- Joins a motor's lead screw to two levers that work a gripper's jaws. It slides without turning and also ends the stroke.
- Datum: the line of the lever pivots, measured back toward the motor. The cross pin must travel 1.7 mm to each side of it.
- Housing: an 8 mm bore from 5.2 to 14.5 mm, then a chamber 16 mm across. The stop faces are the chamber floor at 14.5 mm and a plate at 20.5 mm with a 5 mm hole. In front, a wall stands 5.5 mm ahead of the datum.
- Levers: two, lapped to 3.2 mm thick, on a 2.5 × 6 mm pin. As they tilt they reach up to 3.7 mm behind the pin.
- Lead screw: a 3.49 mm shank, 4 mm of it for location, then an M2.5 stud 4.5 mm long.
- Thrust: 43 N at stall, 140 N at rest. Screw torque: 13 mN·m.
- 1,500 a year; greased, indoors.

Nearly everything here lies on one axis, so the rod is turned from 303, which machines well, then slit and cross-drilled.

It is 7.95 mm across in the 8 mm bore. A collar of 11 mm makes both end stops: 2.6 mm thick between faces 6.0 mm apart, it leaves the 3.4 mm of travel. The nose ends 2.8 mm ahead of the pin and clears the front wall by 1 mm.

The 3.4 mm slit takes the levers with 0.2 mm to spare, and its cheeks pass the screw's torque to them. It runs 4.2 mm behind the pin, past the tilted levers. The cross pin slips through one cheek at 2.52 mm and is pressed into the other at 2.48 mm, down to a shoulder. Pressing therefore doesn't squeeze the slit shut, and a 1.5 mm hole lets a punch drive the pin out.

At the rear, a 3.5 mm bore 4 mm deep holds the screw's shank in line, so the M2.5 thread isn't bent.

The part in CadQuery (millimetres):

```python
"""Rod. Z runs from the cross pin toward the motor."""

import cadquery as cq

LEAD_IN = 0.3
GUIDE_T = 7
JAW_STROKE = 3
BODY_L = 27.5
ROOM_L = 7.5
PIVOT_Z = 12.5
CROSS_D, CROSS_L, PIN_GRIP = 2.5, 6, 0.02  # pins are pressed into holes reamed this much under
KNOCK_OUT = 1.5  # each pin stops on the floor of its hole; a punch reaches pivots and cross pin through it
CROSS_SLIP, CROSS_MOUTH = 2.52, 3.3  # the cross pin slips through one cheek, and is pressed into the one on the anvil
ROD_D, ROD_NOSE, CLEVIS_W, CLEVIS_D = 7.95, 2.8, 3.4, 4.2
COLLAR_D = 11  # the collar is both end stops
TAP_D, TAP_PITCH, TAP_THREAD, TAP_DRILL = 2.5, 0.45, 5.4, 6.3
TRAVEL = JAW_STROKE + 0.4  # the rod's stroke takes in the play of fork, pivot and tip
SHUT = 0.8  # what the rod has still to pull
OPEN, PULLED = SHUT - TRAVEL, TRAVEL / 2 - SHUT
SCREW_D = 3.5
SHANK_L = 4
PLATE_SPIGOT_L = 1.5
BODY_Z = GUIDE_T
PLATE_Z = BODY_Z + BODY_L
CROSS_Z = PIVOT_Z + PULLED
COLLAR_Z, ROD_L = PLATE_Z - ROOM_L - OPEN - CROSS_Z, PLATE_Z - PLATE_SPIGOT_L - SHUT - CROSS_Z


def turned(plane, profile):
    """Revolves a half section of (radius, height) about the upright axis of a plane."""
    return cq.Workplane(plane).polyline(profile).close().revolve(360, (0, 0), (0, 1))


ROD_PROFILE = [(ROD_D / 2 - 0.5, -ROD_NOSE), (ROD_D / 2, 0.5 - ROD_NOSE), (ROD_D / 2, COLLAR_Z), (COLLAR_D / 2 - LEAD_IN, COLLAR_Z),
               (COLLAR_D / 2, COLLAR_Z + LEAD_IN), (COLLAR_D / 2, ROD_L - LEAD_IN), (COLLAR_D / 2 - LEAD_IN, ROD_L)]

clevis = (
    cq.Workplane("XY", origin=(0, 0, -ROD_NOSE))
    .box(COLLAR_D, CLEVIS_W, CLEVIS_D + ROD_NOSE, centered=(True, True, False))
)

# the 45 degree mouth runs on past the rod's surface
PRESS_R = (CROSS_D - PIN_GRIP) / 2
cross_hole = turned("XY", [
    (0, ROD_D),
    (CROSS_MOUTH / 2 + ROD_D / 2, ROD_D),
    (CROSS_SLIP / 2, ROD_D / 2 - (CROSS_MOUTH - CROSS_SLIP) / 2),
    (CROSS_SLIP / 2, 0),
    (PRESS_R, 0),
    (PRESS_R, -CROSS_L / 2),
    (KNOCK_OUT / 2, -CROSS_L / 2),
    (KNOCK_OUT / 2, -ROD_D),
    (0, -ROD_D),
])

TAP_Z = ROD_L - SHANK_L
DRILL_R = (TAP_D - TAP_PITCH) / 2
screw_hole = turned("XZ", [
    (0, ROD_L),
    (SCREW_D / 2 + LEAD_IN, ROD_L),
    (SCREW_D / 2, ROD_L - LEAD_IN),
    (SCREW_D / 2, TAP_Z),
    (TAP_D / 2, TAP_Z),
    (TAP_D / 2, TAP_Z - TAP_THREAD),
    (DRILL_R, TAP_Z - TAP_THREAD),
    (DRILL_R, TAP_Z - TAP_DRILL),
    (0, TAP_Z - TAP_DRILL),
])

rod = (
    turned("XZ", [(0, -ROD_NOSE), *ROD_PROFILE, (0, ROD_L)])
    .cut(clevis)
    .cut(cross_hole)
    .cut(screw_hole)
)

result = rod
```
